Design the right-hand end support of a tilting camera bar on a number-plate frame.

Datum: frame face, under the tilt axis, at the inner end; x outward, y up, z off the face. The axis is at z 6.5.
- Bar: ends at x -0.4. Collar 12.2 mm in diameter to x 3.15, with a lug 3 wide reaching 8.5 from the axis, forward. Journal 9.9 to x 9.6. A 10 x 1.2 O-ring on the journal needs squeezing to 0.95 against you.
- Stop the lug at 15 degrees up and 45 down. Lock the journal against 0.15 N m, by hand tool from below.
- Frame: 2.9 holes at x 14, y ±6.3, in recesses 5.7 x 1.2; M2.5 screws rise 4.6 above the face.
- A 2.8 lead leaves the journal on the axis and goes into the frame at x 23.5. Its 6 mm wide end fitting passes through you first.

Room: 37 long, 24.5 wide. Wet, salt, -30 to 85 C. 30,000 a year.

A threaded, load-bearing shell with pockets on two sides suits zinc die casting: cored from the frame's side, with a slide for the face toward the bar. Socket and threads are machined afterwards, and the outside is painted.

The shape is a half bullet, 32.7 mm long and 18.2 high, with 1.8 mm walls. A pocket 4.1 mm deep takes collar and lug, and its floor leaves the O-ring 0.95 mm. Two ribs in it stop the lug. Behind stands a 5.2 mm bulkhead with a 10 mm socket.

An M2.5 x 6 countersunk screw enters the lower flank at the bulkhead's middle and presses on the journal. At 0.12 friction on tip and far side, 0.15 N m needs 150 / (2 x 0.12 x 4.95) = 126 N. The recess is deep enough for the tip to arrive before the head seats, and 3.8 mm of thread remains.

Two bosses with 5.5 mm spigots locate in the frame and take its screws. They stand 6.5 mm apart at axis height, so the lead's fitting passes.

CAD program (FreeCAD, mm):

```python
"""Right bracket."""

from math import cos, degrees, radians, sin, sqrt, tan
import FreeCAD as App
import Part
from FreeCAD import Vector

DRAFT = 1.5
WALL, CAST_FILLET = 1.8, 0.5
JOURNAL_D = 9.9
LUG_W = 3  # stop lug
TILT_UP, TILT_DOWN = 15, 45
BRACKET_L = 32.7
BRACKET_R = 11.7
FLANK_LEAN = 3
AXIS_H = 6.5
POCKET_DEPTH, BULKHEAD, SOCKET_D, STOP_W, STOP_R = 4.1, 5.2, 10, 2.4, 6.5
LOCK_X, LOCK_SINK_D, LOCK_SINK_DROP, DRILL_POINT = 6.7, 6, 1.1, 118  # the drilled recess clears the head, so that the tip clamps the journal
LOCK_WALL_Y = 3 - BRACKET_R  # the flank is thicker behind that recess
BRACKET_SCREWS = [(14, y) for y in (-6.3, 6.3)]  # the lead passes between their bosses
SPIGOT_D, SPIGOT_H, SPIGOT_PLAY = 5.5, 1, 0.2
LOCK_SCREW = (2.5, 6, 5.6, 1.55)  # ISO 10642, 1.5 mm key
BRACKET_SCREW = (2.5, 8, 5, 2.1)  # ISO 7045
LOCK_Y = -JOURNAL_D / 2 - LOCK_SCREW[1]
BRACKET_TAP = (2.05, 8.2, 6.5)

ORIGIN = Vector(0, 0, 0)
X_AXIS, Y_AXIS, Z_AXIS = Vector(1, 0, 0), Vector(0, 1, 0), Vector(0, 0, 1)


def slope(length, angle=DRAFT):
    return length * tan(radians(angle))


def turned(angle, x, y):
    """The point, turned about the journal's axis."""
    c, s = cos(radians(angle)), sin(radians(angle))
    return x * c - y * s, x * s + y * c


def bullet(inset=0.0):
    """The bracket's half bullet, or the shape that lies so far inside it. Its arches shrink along an ellipse."""
    r, length, sink, arches = BRACKET_R - inset, BRACKET_L - inset, 1, []
    y, z = r * cos(radians(FLANK_LEAN)), sink + AXIS_H + r * sin(radians(FLANK_LEAN))
    foot = y + slope(z, FLANK_LEAN)
    for angle in range(0, 89, 8):
        k = cos(radians(angle))
        x = length * sin(radians(angle))
        right = Vector(x, y * k, z * k - sink)
        left = Vector(x, -y * k, z * k - sink)
        top = Vector(x, 0, (sink + AXIS_H + r) * k - sink)
        flanks = Part.makePolygon([right, Vector(x, foot * k, -sink), Vector(x, -foot * k, -sink), left])
        arches.append(Part.Wire(flanks.Edges + [Part.Arc(left, top, right).toShape()]))
    return Part.makeLoft(arches, True, False, False, 8)


def pocket_outline(x):
    """The pocket's corners at that depth, each with the centre of the arc that starts there, or None for a line."""
    # the pocket widens from its floor towards the face
    inset = slope(x)
    r, wall, bottom = BRACKET_R - WALL - inset, LOCK_WALL_Y + inset, -AXIS_H - 1
    near, far, tip = LUG_W / 2 - inset, LUG_W / 2 + STOP_W + inset, STOP_R - inset

    # centres of the corner fillets, in the frame of their rib
    corner = 1.4 * CAST_FILLET - inset
    reach = r - corner
    near_x, far_x = near - corner, far + corner
    near_y, far_y = sqrt(reach**2 - near_x**2), sqrt(reach**2 - far_x**2)
    tilt = radians(TILT_DOWN)
    wall_y = (-far_x * cos(tilt) - wall - corner) / sin(tilt)
    k = r / reach

    wall_corner = turned(TILT_DOWN, -far_x, wall_y)
    outline = [
        ((r, bottom), None),
        ((r, 0), (0, 0)),
        (turned(-TILT_UP, far_x * k, far_y * k), turned(-TILT_UP, far_x, far_y)),
        (turned(-TILT_UP, far, far_y), None),
        (turned(-TILT_UP, far, tip), None),
        (turned(-TILT_UP, near, tip), None),
        (turned(-TILT_UP, near, near_y), turned(-TILT_UP, near_x, near_y)),
        (turned(-TILT_UP, near_x * k, near_y * k), (0, 0)),
        (turned(TILT_DOWN, -near_x * k, near_y * k), turned(TILT_DOWN, -near_x, near_y)),
        (turned(TILT_DOWN, -near, near_y), None),
        (turned(TILT_DOWN, -near, tip), None),
        (turned(TILT_DOWN, -far, tip), None),
        (turned(TILT_DOWN, -far, wall_y), wall_corner),
        ((wall, wall_corner[1]), None),
        ((wall, bottom), None),
    ]
    return [
        (Vector(x, p[0], AXIS_H + p[1]), None if c is None else Vector(x, c[0], AXIS_H + c[1]))
        for p, c in outline
    ]


def bracket_pocket():
    """The room for collar and lug in the bracket's face, between two stop ribs."""
    floor, mouth = pocket_outline(POCKET_DEPTH), pocket_outline(-1)
    sides, floor_edges, mouth_edges = [], [], []
    for i in range(len(floor)):
        (a, centre), b = floor[i - 1], floor[i][0]
        c, d = mouth[i - 1][0], mouth[i][0]
        if centre is None:
            sides.append(Part.Face(Part.makePolygon([a, b, d, c, a])))
            floor_edges.append(Part.LineSegment(a, b).toShape())
            mouth_edges.append(Part.LineSegment(c, d).toShape())
        else:
            angle = degrees((a - centre).getAngle(b - centre))
            sides.append(Part.LineSegment(a, c).toShape().revolve(centre, X_AXIS, angle))
            floor_edges.append(Part.Vertex(a).revolve(centre, X_AXIS, angle))
            mouth_edges.append(Part.Vertex(c).revolve(centre, X_AXIS, angle))
    ends = [Part.Face(Part.Wire(edges)) for edges in (floor_edges, mouth_edges)]
    pocket = Part.makeSolid(Part.makeShell(ends + sides))
    return pocket.makeFillet(CAST_FILLET, [e for e in pocket.Edges if e.BoundBox.XMin > POCKET_DEPTH - 0.01])


def drafted_block(x, y, width):
    """A block from that corner, as long as the bracket, that narrows upwards."""
    inset = slope(2 * BRACKET_R)
    # the wedge narrows along y, so it is drawn lying and then set upright
    block = Part.makeWedge(
        x, -SPIGOT_H, -y - width, -y - width + inset, x + inset,
        x + BRACKET_L, 2 * BRACKET_R - SPIGOT_H, -y, -y - inset, x + BRACKET_L - inset,
    )
    return block.rotated(ORIGIN, X_AXIS, 90)


def bracket_hollow():
    """The room behind the bulkhead, round the two screw bosses."""
    front = drafted_block(POCKET_DEPTH + BULKHEAD - slope(AXIS_H), LOCK_WALL_Y, 2 * BRACKET_R)
    rear = drafted_block(BRACKET_SCREWS[0][0], -1.5 * BRACKET_R, 3 * BRACKET_R)

    # a boss is round towards the middle and runs straight into the wall
    boss_d = SPIGOT_D + SPIGOT_PLAY + 2 * slope(2 * BRACKET_R)
    height = 2 * BRACKET_R + SPIGOT_H
    top_r = boss_d / 2
    bottom_r = top_r - slope(height)
    nose = Part.makeCone(bottom_r, top_r, height, Vector(0, 0, -SPIGOT_H), Z_AXIS, 180)
    web = Part.Face(Part.makePolygon([
        Vector(-bottom_r, 0, -SPIGOT_H),
        Vector(bottom_r, 0, -SPIGOT_H),
        Vector(top_r, 0, 2 * BRACKET_R),
        Vector(-top_r, 0, 2 * BRACKET_R),
        Vector(-bottom_r, 0, -SPIGOT_H),
    ])).extrude(Vector(0, -BRACKET_R, 0))
    boss = nose.fuse(web)

    hollow = front.fuse(rear).removeSplitter().common(bullet(WALL))
    for (x, y), angle in zip(BRACKET_SCREWS, (0, 180)):
        hollow = hollow.cut(boss.rotated(ORIGIN, Z_AXIS, angle).translated(Vector(x, y, 0)))
    return hollow


def bracket_body():
    above = Part.makeBox(3 * BRACKET_L, 3 * BRACKET_L, BRACKET_L, Vector(-1.5 * BRACKET_L, -1.5 * BRACKET_L, 0))
    spigots = [Part.makeCylinder(SPIGOT_D / 2, SPIGOT_H, Vector(x, y, -SPIGOT_H)) for x, y in BRACKET_SCREWS]
    return bullet().common(above).cut(bracket_hollow()).cut(bracket_pocket()).multiFuse(spigots)


socket = Part.makeCylinder(SOCKET_D / 2, POCKET_DEPTH + BULKHEAD + 1, Vector(0, 0, AXIS_H), X_AXIS)

lock_r, sink_r = LOCK_SCREW[0] / 2, LOCK_SINK_D / 2
lock_hole = Part.Face(Part.makePolygon([
    Vector(0, -BRACKET_R, 0),
    Vector(sink_r, -BRACKET_R, 0),
    Vector(sink_r, 0, 0),
    Vector(lock_r, slope(sink_r - lock_r, 90 - DRILL_POINT / 2), 0),
    Vector(lock_r, BRACKET_R, 0),
    Vector(0, BRACKET_R, 0),
    Vector(0, -BRACKET_R, 0),
])).revolve(ORIGIN, Y_AXIS, 360)
lock_hole = lock_hole.translated(Vector(LOCK_X, LOCK_Y + LOCK_SINK_DROP, AXIS_H))

tap_hole = Part.Face(Part.makePolygon([
    Vector(0, 0, 0),
    Vector(BRACKET_SCREW[0] / 2, 0, 0),
    Vector(BRACKET_SCREW[0] / 2, 0, BRACKET_TAP[2]),
    Vector(BRACKET_TAP[0] / 2, 0, BRACKET_TAP[2]),
    Vector(BRACKET_TAP[0] / 2, 0, BRACKET_TAP[1]),
    Vector(0, 0, BRACKET_TAP[1] + slope(BRACKET_TAP[0] / 2, 90 - DRILL_POINT / 2)),
    Vector(0, 0, 0),
])).revolve(ORIGIN, Z_AXIS, 360)

bracket = bracket_body().cut(socket).cut(lock_hole)
for x, y in BRACKET_SCREWS:
    bracket = bracket.cut(tap_hole.translated(Vector(x, y, -SPIGOT_H)))

result = bracket.removeSplitter()
Part.show(result)
```
